- Top and walls of an E3.S server drive, 76 x 112.75 x 7.5 mm outside. It sheds most of 17 W to air passing outside.
- Datum: middle of the front face; x right, y rear, z up.
- Standard M3 holes: front at x = ±33, sides at y = 105.5. Light openings of 1.8 mm at x = 6.75 and 14.75.
- Base plate: 73.6 x 110.35 x 1.1 mm, flush with the underside. A land along each side, y = 20 to 92, rises to z = -2.41; the screws from below draw it onto the cover's ledge at z = -2.45, which closes the seam metal on metal.
- Board: z = -2.07 to -0.5; card edge 18.5 mm wide leaves at x = 12.
- Base spigots, 4 mm with M2 threads, reach z = 0.3 at x = ±28, y = 8 and 104.75.
- M2 screws from below reach z = 1.3 at x = ±22, y = 37 and 70, through 4.5 mm board holes; base bosses there end at z = -2.07.
- Tallest chip top: z = 1.7. Soft pads on the chips push upward.
- A 44 x 23 mm label must not stand out.
- Needed: 200,000 a year.

Deep walls, threads on four sides and heat make this a die casting in aluminium A380. Holes and threads are cut afterwards, and a conversion coat keeps it conductive.

The roof is 1.2 mm, which leaves 0.85 mm for a pad over the tallest chip. Walls start at 1.7 mm and thicken upward with 3 degrees of draft. Below the ledge a 1.1 mm rim surrounds the base with 0.1 mm of play.

A boss behind each M3 hole gives the thread its length. At the corners, bosses press the board onto the base. Dishes 0.9 mm deep sink the screw heads below the top.

Four posts, 4 mm at their ends, pass through the board and land on the base's bosses. Screws from below pull on them against the pads' push. They are drilled 4.6 mm deep, which leaves 1.2 mm of metal above.

A rib stands between the two light openings and keeps the lamps apart. The label lies in a recess 0.2 mm deep.

CAD program (FreeCAD, mm):

```python
"""Drive cover."""

import math

import FreeCAD as App
import Part
from FreeCAD import Vector

DRIVE_W, DRIVE_L, DRIVE_H = 76, 112.75, 7.5
CASE_CORNER, CASE_EDGE, CASE_DRAFT = 1.5, 0.9, 0.5
COVER_T, FLOOR_T, WALL_T, RIM_T, CORE_DRAFT = 1.2, 1.1, 1.7, 1.1, 3
TOP = DRIVE_H / 2
CEILING, FLOOR = TOP - COVER_T, FLOOR_T - TOP
LEDGE = FLOOR + 0.2  # clear of the base at the corners, so that the screws there always clamp the board
SCREW_X, SCREW_INSET = 28, 8
CASE_SCREWS = [(x, y) for y in (SCREW_INSET, DRIVE_L - SCREW_INSET) for x in (-SCREW_X, SCREW_X)]
DISH_D, DISH_DEPTH = 8, 0.9
CASE_THREAD = 2
CASE_HEAD_D = 4.5
BOSS_D = 6.5
SPIGOT_D = 4
SOCKET_TOP = 0.6
RIB_T = 1.4
BASE_SCREWS = [(x, y) for y in (37, 70) for x in (-22, 22)]  # they tie the shells together against the pads' pressure
TIE_D = 4
TIE_THREAD_L = 4
TIE_DRILL_D = 1.6
TIE_DRILL_L = 4.6
MOUNT_THREAD, SIDE_HOLE_Y = 3, 105.5
FRONT_HOLE_X, FRONT_BOSS_X, FRONT_BOSS_L, SIDE_BOSS_X, SIDE_BOSS_W = 33, 30.2, 4, 33.2, 6.4
LIGHT_X, LIGHT_PITCH, APERTURE_D = 10.75, 8, 1.8
LIGHTS = [LIGHT_X - LIGHT_PITCH / 2, LIGHT_X + LIGHT_PITCH / 2]
LABEL_W = 44
LABEL_L = 23
LABEL_Y = 14.5
LABEL_MARGIN = 0.8
LABEL_SINK = 0.2
PLAY = 0.1  # a side, round cast and moulded pieces
BOARD_T = 1.57
BOARD_TOP = -0.5
BOARD_Z = BOARD_TOP - BOARD_T
EDGE_X = 12
EDGE_W = 18.5
NOTCH_GAP = 0.3
NOTCH_W = EDGE_W + 1
DRAFT = 1.5
INNER = DRIVE_W / 2


def span(x0, x1, y0, y1, z, radius=0):
    """A rectangle between four sides, as a wire at z."""
    if not radius:
        return Part.makePolygon([Vector(x, y, z) for x, y in ((x0, y0), (x1, y0), (x1, y1), (x0, y1), (x0, y0))])
    corners = [
        (x1 - radius, y0 + radius, 270),
        (x1 - radius, y1 - radius, 0),
        (x0 + radius, y1 - radius, 90),
        (x0 + radius, y0 + radius, 180),
    ]
    arcs = [Part.makeCircle(radius, Vector(x, y, z), Vector(0, 0, 1), a, a + 90) for x, y, a in corners]
    edges = []
    for arc, following in zip(arcs, arcs[1:] + arcs[:1]):
        edges += [arc, Part.makeLine(arc.Vertexes[-1].Point, following.Vertexes[0].Point)]
    return Part.Wire(edges)


def block(x0, x1, y0, y1, z, height, draft, radius=0):
    """A block between four sides that narrows from z, upwards or downwards."""
    x0, x1 = min(x0, x1), max(x0, x1)
    inset = abs(height) * math.tan(math.radians(draft))
    start = span(x0, x1, y0, y1, z, radius)
    end = span(x0 + inset, x1 - inset, y0 + inset, y1 - inset, z + height, radius - inset if radius else 0)
    return Part.makeLoft([start, end], True, True)


def edges_at(shape, z):
    """The level edges at z."""
    return [e for e in shape.Edges if abs(e.CenterOfMass.z - z) < 0.01]


def cones(z, bottom_radius, top_radius, height):
    """A cone standing at z on each case screw's axis."""
    return [Part.makeCone(bottom_radius, top_radius, height, Vector(x, y, z)) for x, y in CASE_SCREWS]


drilled = True

cover = block(-INNER, INNER, 0, DRIVE_L, -TOP, DRIVE_H, CASE_DRAFT, CASE_CORNER)
cover = cover.makeFillet(CASE_EDGE, edges_at(cover, TOP))
label_x, label_y = LABEL_W / 2 + LABEL_MARGIN, LABEL_L / 2 + LABEL_MARGIN
cover = cover.cut(block(-label_x, label_x, LABEL_Y - label_y, LABEL_Y + label_y, TOP, -LABEL_SINK, 30, 1.5))

# rebate for the base, and the hollow
cover = cover.cut(block(RIM_T - INNER, INNER - RIM_T, RIM_T, DRIVE_L - RIM_T, -TOP, LEDGE + TOP, DRAFT, 0.8))
cover = cover.cut(
    block(WALL_T - INNER, INNER - WALL_T, WALL_T, DRIVE_L - WALL_T, LEDGE, CEILING - LEDGE, CORE_DRAFT, 1)
)
cover = cover.makeFillet(0.5, edges_at(cover, CEILING))

# a boss behind each mounting hole
for s in (-1, 1):
    for x, y0, y1 in (
        (FRONT_BOSS_X, 0.4, FRONT_BOSS_L),
        (SIDE_BOSS_X, SIDE_HOLE_Y - SIDE_BOSS_W / 2, SIDE_HOLE_Y + SIDE_BOSS_W / 2),
    ):
        boss = block(s * x, s * (INNER - 0.4), y0, y1, CEILING, LEDGE - CEILING, CORE_DRAFT, 0.8)
        cover = cover.fuse(boss)
cover = cover.removeSplitter()

# notch for the card edge, and a rib that screens the two lamps from each other
notch_h = BOARD_TOP + NOTCH_GAP + TOP
notch_top = NOTCH_W / 2 - notch_h * math.tan(math.radians(CORE_DRAFT))
notch = Part.makePolygon(
    [
        Vector(EDGE_X + x, DRIVE_L, z - TOP)
        for x, z in (
            (-NOTCH_W / 2, 0),
            (NOTCH_W / 2, 0),
            (notch_top, notch_h),
            (-notch_top, notch_h),
            (-NOTCH_W / 2, 0),
        )
    ]
)
cover = cover.cut(Part.Face(notch).extrude(Vector(0, -2 * WALL_T, 0)))
cover = cover.fuse(
    block(
        LIGHT_X - RIB_T / 2,
        LIGHT_X + RIB_T / 2,
        RIM_T,
        SCREW_INSET,
        CEILING,
        BOARD_TOP + PLAY - CEILING,
        CORE_DRAFT,
    )
)

# under each dish a boss presses the board onto the base
cover = cover.fuse(cones(BOARD_TOP, BOSS_D / 2, DISH_D / 2 + 0.3, CEILING - BOARD_TOP)).removeSplitter()
cover = cover.cut(cones(BOARD_TOP, SPIGOT_D / 2 + PLAY, SPIGOT_D / 2, SOCKET_TOP - BOARD_TOP))
cover = cover.cut(cones(TOP - DISH_DEPTH, DISH_D / 2 - DISH_DEPTH, DISH_D / 2, DISH_DEPTH))
cover = cover.cut([Part.makeCylinder((CASE_THREAD + 0.4) / 2, DRIVE_H, Vector(x, y, -TOP)) for x, y in CASE_SCREWS])
cover = cover.cut(cones(TOP - DISH_DEPTH - CASE_HEAD_D / 2, 0, CASE_HEAD_D / 2, CASE_HEAD_D / 2))

# a post for each base screw reaches through the board
post_h = CEILING - BOARD_Z
post_top = TIE_D / 2 + post_h * math.tan(math.radians(CORE_DRAFT))
cover = cover.fuse([Part.makeCone(TIE_D / 2, post_top, post_h, Vector(x, y, BOARD_Z)) for x, y in BASE_SCREWS])

if drilled:  # the four mounting holes and two LED apertures that SFF-TA-1008 asks for
    for x in (-FRONT_HOLE_X, FRONT_HOLE_X):
        cover = cover.cut(Part.makeCylinder(MOUNT_THREAD / 2, FRONT_BOSS_L + 0.5, Vector(x, 0, 0), Vector(0, 1, 0)))
    for x in LIGHTS:
        cover = cover.cut(Part.makeCylinder(APERTURE_D / 2, WALL_T + 0.5, Vector(x, 0, 0), Vector(0, 1, 0)))
    for side in (-1, 1):
        cover = cover.cut(
            Part.makeCylinder(
                MOUNT_THREAD / 2,
                INNER - SIDE_BOSS_X + 0.5,
                Vector(side * INNER, SIDE_HOLE_Y, 0),
                Vector(-side, 0, 0),
            )
        )
    for diameter, depth in ((CASE_THREAD, TIE_THREAD_L), (TIE_DRILL_D, TIE_DRILL_L)):
        cover = cover.cut([Part.makeCylinder(diameter / 2, depth, Vector(x, y, BOARD_Z)) for x, y in BASE_SCREWS])

result = cover.removeSplitter()
Part.show(result)
```
